Seven small links go into each ball shooter, 70,000 a year, and I want them all to be the same part. M3 fastenings throughout.

- Four splice two deck plates, in pairs, with three bolts 10 mm apart in a line.
- One stands on two posts 10 mm apart and narrows a muzzle.
- One holds up a cross post, bolted at a single point 30 mm from it.
- One does the same but must spring. It is clamped by a nut 5.5 mm across at its root, and a loose screw 10 mm further on stops it turning. Its post sticks out sideways, and a 40 mm ball must lift the post by 3.1 mm at a point 27 mm from the arm. The ball is pushed along under the post, which starts 36.9 mm above the floor, and that push may not exceed 6 N.

The springy arm sets the design; the other jobs only need holes at 10 mm. Four holes in a row span exactly the 30 mm from root to post.

FR4 laminate makes a good leaf spring. To lift the post 3.1 mm at 27 mm, the arm bends 0.115 rad over the 27 mm between nut edge and post. At 1.6 mm thick that is 0.115 / 27 x 0.8 x 24,000 = 82 MPa, and at most 130 across a hole, which the laminate stands.

With a width of 8.5 mm the full lift takes 11 N. The ball wedges the post up gradually, so I expect a push of about 4 N with a friction of 0.1 and nearly 6 with 0.2, to be tested.

The strip is 38.5 x 8.5 mm, drilled 3.2 mm and routed. It has no extra holes on the middle line: they would weaken the spring, and no job uses them.

The model, in FreeCAD:

```python
"""Strip."""

import FreeCAD as App
import Part
from FreeCAD import Vector

PITCH = 10  # hole grid
HOLE = 3.2  # for M3
PLATE = 1.6  # circuit-board laminate
BORDER = 8.5  # a plate is so much longer and wider than its field of holes
CORNER = 2
STRIP_GRID = (4, 1)


def row(count, pitch=PITCH):
    """Places of a row of holes about its middle."""
    return [(k - (count - 1) / 2) * pitch for k in range(count)]


xs, ys = (row(count) for count in STRIP_GRID)
length = 2 * xs[-1] + BORDER
width = 2 * ys[-1] + BORDER

plate = Part.makeBox(length, width, PLATE, Vector(-length / 2, -width / 2, 0))
upright = [e for e in plate.Edges if abs(e.tangentAt(e.FirstParameter).z) > 0.9]
plate = plate.makeFillet(CORNER, upright)

holes = [Part.makeCylinder(HOLE / 2, PLATE + 2, Vector(x, y, -1)) for x in xs for y in ys]
result = plate.cut(holes)
Part.show(result)
```
